- Fairing and fitting between a drone's tail cone and its removable left tail half.
- Datum: axis of the tail half's 10 mm carbon spar; x aft. Span s runs along the half from the aircraft's centre plane.
- The half's 0.75 mm skins begin at s = 70. There the section runs from x = -105 to 176, symmetric, 10% thick.
- The cone is nearly round, 53 mm in radius at x = -105 and 34 at x = 176. Its middle lies 14 mm below the line s = 0 at x = -105, and level with it at x = 176. The half stands 35 degrees above level.
- A fixed 8 mm pin at x = 80 reaches s = 67, with an M3 cross thread at s = 59, reached from above.
- A 10 mm round plug stands at x = 40.
- The ruddervator's 2.5 mm hinge wire crosses s = 70 at x = 107, slanting aft by 11 degrees. A collar, 8 mm across and 5 mm long, locks it.
- Load: twist puts 50 N on the pin; 20 N pulls outward.
- Outdoors; 100 a year.

Six things meet in a band less than 50 mm wide, some of them at a slant. Sintering PA12 makes it in one piece, and only the pin's and the wire's holes are reamed afterwards.

The front is hollow with 1.5 mm walls, crossed by a 14 mm boss that is bonded to the spar. From 7 mm ahead of the pin the part is solid. That gives material to the 8.1 mm pin hole, the 2.55 mm wire hole and the seat of the M3 lock screw, which keeps the half from sliding off.

The wire's collar is bonded in an 8.2 mm bore that opens toward the fuselage. A 3.4 mm hole from above reaches its set screw. With the tail half off, the wire can be drawn out at the root.

A spigot enters the skins by 12 mm and is glued there. At the other end the shape is cut to the cone with 0.5 mm left free, so the load goes through spar and pin and not through the cone's thin wall.

The model, in CadQuery:

```python
"""Left tail root.

x runs aft from the aircraft's nose, so the spar's axis lies at x = 1575. Span s runs toward -y, and z = 0 is the half's middle plane.
"""

import math
import cadquery as cq

SKIN = 0.75
BOND, GLUE, SEAM = 0.18, 0.12, 0.5
PRINT_WALL = 1
HULL = [(0, 203, 6, 6, 2), (2, 203, 15, 15, 2), (8, 203, 29, 28, 2.1), (20, 203, 45, 43, 2.2), (40, 205, 62, 59, 2.3),
        (75, 211, 81, 77, 2.4), (145, 222, 105, 98, 2.4), (220, 230, 119, 111, 2.4), (295, 236, 128, 120, 2.4),
        (370, 241, 132, 124, 2.4), (440, 244, 135, 126, 2.4), (520, 246, 136, 127, 2.4), (700, 247, 133, 125, 2.4),
        (890, 249, 124, 115, 2.4), (1040, 256, 110, 101, 2.4), (1195, 268, 90, 83, 2.4), (1270, 274, 79, 73, 2.4),
        (1425, 288, 58, 55, 2.3), (1500, 294, 50, 48, 2.2), (1650, 302, 39, 38, 2.1), (1755, 306, 34, 34, 2), (1810, 306, 34, 34, 2)]
HULL_DRAFT = 0.09
THRUST_Z = HULL[-1][1]
TAIL_FOIL = (0.1, 0)
EDGE = 1.3
SPIGOT = 12  # tips and tail roots are pieces of their own that enter the skins
SERVO_PLUG_D = 10
HINGE_BORE = 2.55
COLLAR_D, COLLAR_LENGTH, KEY_HOLE = 8, 5, 3.4  # a bonded collar's set screw locks each hinge wire
TAIL_ANGLE = 35
TAIL = ((70, 1470, 1751), (412, 1613, 1800), TAIL_FOIL)
TAIL_HINGE = (1682, 1750)
TAIL_SPAR_X = 1575
TAIL_SPAR_D = 10
TAIL_PLUG_X = 1615
TAIL_PIN_X = 1655
TAIL_PIN_D = 8
TAIL_LOCK_Y = 59
TAIL_FIT = 0.05
TAIL_COLLAR_AT = 7


def ease(rows, x):
    """The row at x, on curves through the given rows that never overshoot them."""
    rates = [[(v - u) / (b[0] - a[0]) for u, v in zip(a, b)] for a, b in zip(rows, rows[1:])]
    inner = [[2 * p * q / (p + q) if p * q > 0 else 0 for p, q in zip(a, b)] for a, b in zip(rates, rates[1:])]
    slopes = [rates[0], *inner, rates[-1]]
    k = min(max(sum(r[0] <= x for r in rows) - 1, 0), len(rows) - 2)
    h = rows[k + 1][0] - rows[k][0]
    t = (x - rows[k][0]) / h
    return [(1 + 2 * t) * (1 - t) ** 2 * a + t * (1 - t) ** 2 * h * p + t * t * (3 - 2 * t) * b + t * t * (t - 1) * h * q
            for a, b, p, q in zip(rows[k], rows[k + 1], slopes[k], slopes[k + 1])]


def curve(points):
    return cq.Edge.makeSpline(points, parameters=list(range(len(points))))


def oval(turn, fullness):
    """A point of the unit superellipse: its cosine and sine part."""
    c, s = math.cos(turn), math.sin(turn)
    r = (abs(c) ** fullness + abs(s) ** fullness) ** (-1 / fullness)
    return r * c, r * s


def hull_rate(x, column):
    return (ease(HULL, x + 0.1)[column] - ease(HULL, x - 0.1)[column]) / 0.2


def hull_point(x, turn, inset=0.0):
    """A point of the fuselage's section at x; turn runs from the crown over the right side."""
    _, mid, high, wide, fullness = ease(HULL, x)
    up, out = oval(turn, fullness)
    high -= inset * math.hypot(1, hull_rate(x, 2) + up * hull_rate(x, 1))
    wide -= inset * math.hypot(1, hull_rate(x, 3))
    return cq.Vector(x, wide * out, mid + high * up * (1 - HULL_DRAFT * (fullness - 2) * abs(out)))


def hull_section(x, inset=0.0):
    return cq.Wire.assembleEdges([curve([hull_point(x, side * math.pi * k / 16, inset) for k in range(17)]) for side in (1, -1)])


def hull(inset=0.0):
    """The fuselage as a solid, its skin moved inward by inset."""
    stations = [200 * (k / 12) ** 2 for k in range(12)] + [200 + (HULL[-2][0] - 200) * k / 23
                                                           for k in range(24)] + [1770, 1790, HULL[-1][0]]
    sections = []
    for x in stations:
        slant = math.atan(hull_rate(x, 2))
        sections.append(hull_section(x, inset * math.cos(slant) ** 2).translate(cq.Vector(inset * math.sin(slant), 0, 0)))
    return cq.Solid.makeLoft(sections)


def station(panel, span):
    """Leading edge, trailing edge and aerofoil of a straight-tapered panel at that span."""
    a, b, foil = panel
    t = (span - a[0]) / (b[0] - a[0])
    return a[1] + t * (b[1] - a[1]), a[2] + t * (b[2] - a[2]), foil


def height(place, x, side):
    """The height of an aerofoil's upper (side 1) or lower (side -1) surface over its chord."""
    lead, trail, (thick, camber) = place
    u = max((x - lead) / (trail - lead), 0)
    half = 5 * thick * (0.2969 * u ** 0.5 - 0.126 * u - 0.3516 * u ** 2 + 0.2843 * u ** 3 - 0.1036 * u ** 4) * (1 - 0.1 * u)
    return (trail - lead) * (side * half + 4 * camber * u * (1 - u)) + side * EDGE * u


def flank(place, span, side, inset=0.0, end=None):
    """Points of one surface from the nose to x = end, moved inward by inset."""
    lead, end = place[0], end or place[1]

    def point(x):
        way = cq.Vector(0.002, 0, height(place, x + 0.001, side) - height(place, x - 0.001, side)).normalized()
        return cq.Vector(x, span, height(place, x, side)) + cq.Vector(way.z, 0, -way.x) * (side * inset)

    first = max([lead] + [x for x in (lead + k / 10 for k in range(1, 60)) if side * point(x).z <= 0])
    shares = [(k / 18) ** 1.5 if inset >= PRINT_WALL else 1 - math.cos(math.pi * k / 36) for k in range(1, 19)]
    points = [point(first + (end - first) * share) for share in shares]
    nose = cq.Vector(point(first).x if first > lead else lead + inset, span, 0)
    return [nose, *points]


def aerofoil(place, span, inset=0.0, end=None):
    upper, lower = (flank(place, span, side, inset, end) for side in (1, -1))
    return cq.Wire.assembleEdges([curve(upper), cq.Edge.makeLine(upper[-1], lower[-1]), curve(lower[::-1])])


def tail_hinge(span):
    return TAIL_HINGE[0] + (TAIL_HINGE[1] - TAIL_HINGE[0]) * (span - TAIL[0][0]) / (TAIL[1][0] - TAIL[0][0])


def rod(start, way, d, length):
    return cq.Solid.makeCylinder(d / 2, length, cq.Vector(start), cq.Vector(way))


TAIL_HINGE_WAY = cq.Vector(TAIL_HINGE[1] - TAIL_HINGE[0], TAIL[1][0] - TAIL[0][0], 0).normalized()


def spigot_outlines(place, wall, span, end):
    """The outside and the bore of a spigot that is glued into a pair of skins."""
    lead, trail, (thick, camber) = place
    slim = (lead + 6, trail, (thick - 4.5 / (trail - lead), camber))
    return aerofoil(place, span, wall + GLUE, end), aerofoil(slim, span, SKIN, end - 8)


TAIL_WIRE_FROM = cq.Vector(tail_hinge(36.5), 36.5, 0)
TAIL_LOCK_SEAT = 7.5
TAIL_COLLAR_MIDDLE = TAIL_WIRE_FROM + TAIL_HINGE_WAY * (TAIL_COLLAR_AT + COLLAR_LENGTH / 2)


def make_right_tail_root():
    """The band between fuselage and skins, with a spigot that enters the skins."""
    top, inside = TAIL[0][0] - BOND, 22
    outside = cq.Solid.makeLoft([aerofoil(station(TAIL, y), y) for y in (inside, top)], True)
    room = cq.Solid.makeLoft([aerofoil(station(TAIL, y), y, 1.5, TAIL_PIN_X - 7) for y in (inside - 1, top - 3)], True)
    spigot, bore = spigot_outlines(station(TAIL, top + SPIGOT), SKIN, top + SPIGOT, TAIL_HINGE[0] - 17)
    grown = hull(-SEAM).translate(cq.Vector(0, 0, -THRUST_Z)).rotate(cq.Vector(0, 0, 0), cq.Vector(1, 0, 0), -TAIL_ANGLE)
    root = (
        cq.Workplane(obj=outside)
        .cut(cq.Workplane(obj=room))
        .union(cq.Workplane(obj=cq.Solid.extrudeLinear(spigot, [], cq.Vector(0, -SPIGOT - 1, 0))))
        .cut(cq.Workplane(obj=cq.Solid.extrudeLinear(bore, [], cq.Vector(0, 1 - SPIGOT, 0))))
        .union(cq.Workplane(obj=rod((TAIL_SPAR_X, inside, 0), (0, 1, 0), TAIL_SPAR_D + 4, top + SPIGOT - inside)))
        .cut(cq.Workplane(obj=grown))
    )
    holes = ((TAIL_SPAR_X, TAIL_SPAR_D + 0.2, 90), (TAIL_PLUG_X, SERVO_PLUG_D + 0.2, 90), (TAIL_PIN_X, TAIL_PIN_D + 2 * TAIL_FIT, top - 2))
    for x, d, length in holes:
        root = root.cut(cq.Workplane(obj=rod((x, 0, 0), (0, 1, 0), d, length)))
    return (
        root
        .cut(cq.Workplane(obj=rod(TAIL_WIRE_FROM, TAIL_HINGE_WAY, HINGE_BORE, 50)))
        .cut(cq.Workplane(obj=rod(TAIL_WIRE_FROM - TAIL_HINGE_WAY * 5, TAIL_HINGE_WAY, COLLAR_D + 0.2, 5 + TAIL_COLLAR_AT + COLLAR_LENGTH)))
        .cut(cq.Workplane(obj=rod(TAIL_COLLAR_MIDDLE, (0, 0, 1), KEY_HOLE, 20)))
        .cut(cq.Workplane(obj=rod((TAIL_PIN_X, TAIL_LOCK_Y, 0), (0, 0, 1), 3.4, 20)))
        .cut(cq.Workplane(obj=rod((TAIL_PIN_X, TAIL_LOCK_Y, TAIL_LOCK_SEAT), (0, 0, 1), 6.5, 20)))
    )


right = make_right_tail_root()

result = right.mirror("XZ")
```
